- First length of a lifting boom that carries a 90 kg working head. Two stand side by side, 100 mm apart between centres.
- Datum: the boom's pivot axis. A steel boss of 35 mm outside diameter runs across both parts there and is welded in.
- The next length of the boom starts 431 mm from the datum and turns upward by 44.9°. It has the same section.
- A cross tie 40 × 30 mm is welded to the inner side, 393 mm from the datum, and takes the lifting actuator.
- A fixed plate stands 87 mm behind the datum.
- Loads on each part: 330 N m of upward bending at the tie, with the actuator at its limit, and 7,500 N of push or pull when the head catches at one end. The push runs on the line from the datum to the head's pivot, 865 mm ahead and 43 mm above, which passes 51 mm above this part's middle at the tie.
- Outdoors, slurry. 600 a year.

Bending is upright, so I stand a rectangular tube on edge: 50 mm high, 40 wide, with 2 mm walls, in S355. At the tie 330 N m gives 70 MPa. The push of 7,500 N adds 22 along the tube. As its line passes 51 mm above the tube's middle there, it also bends the tube by about 380 N m, which is another 81. Together that makes 173, about half of the 355 MPa at which it yields.

The boss passes through 35.2 mm holes in both side walls. They leave 7.4 mm of wall above and below, and the net section takes the push at about 39 MPa. The tube runs 27 mm past the axis, which leaves 9.4 mm of metal behind the hole for the weld and stays well clear of the plate.

The far end is sawn to half the turn, 22.4°, so that both lengths meet on the same outline and weld all round. From the square end to the mitre's centre it measures 458 mm. Saw, drilling jig and welding jig are all it needs. It is powder coated with the boom.

The part in CadQuery (millimetres):

```python
"""Boom root.

z runs along the tube from its square end, y points up; the boom's pivot axis, the brief's datum, crosses at z = 27.
"""

from math import atan2, dist, pi, tan
import cadquery as cq

BOOM_PIN, BOOM_KNEE, BOOM_PEAK = (-205, 435), (-635, 400), (-810, 548)
BOOM_W, BOOM_H, BOOM_WALL, BOOM_R, BOOM_PAST = 40, 50, 2, 4, 27
BOOM_BOSS_D = 35


def heading(a, b):
    return atan2(b[1] - a[1], b[0] - a[0])


length = dist(BOOM_PIN, BOOM_KNEE) + BOOM_PAST
turn = (heading(BOOM_KNEE, BOOM_PEAK) - heading(BOOM_PIN, BOOM_KNEE) + pi) % (2 * pi) - pi
slope = tan(turn / 2)  # the bevel at the knee halves the turn


def rounded_bar(w, h, r):
    return cq.Workplane("XY").rect(w, h).extrude(length + BOOM_H).edges("|Z").fillet(r)


tube = rounded_bar(BOOM_W, BOOM_H, BOOM_R).cut(
    rounded_bar(BOOM_W - 2 * BOOM_WALL, BOOM_H - 2 * BOOM_WALL, BOOM_R - BOOM_WALL)
)

bevel = (
    cq.Workplane("YZ")
    .polyline([
        (-BOOM_H, length - BOOM_H * slope),
        (BOOM_H, length + BOOM_H * slope),
        (BOOM_H, length + 2 * BOOM_H),
        (-BOOM_H, length + 2 * BOOM_H),
    ])
    .close()
    .extrude(BOOM_W, both=True)
)

boss_bore = (
    cq.Workplane("YZ")
    .center(0, BOOM_PAST)
    .circle((BOOM_BOSS_D + 0.2) / 2)
    .extrude(BOOM_W, both=True)
)

result = tube.cut(bevel).cut(boss_bore)
```
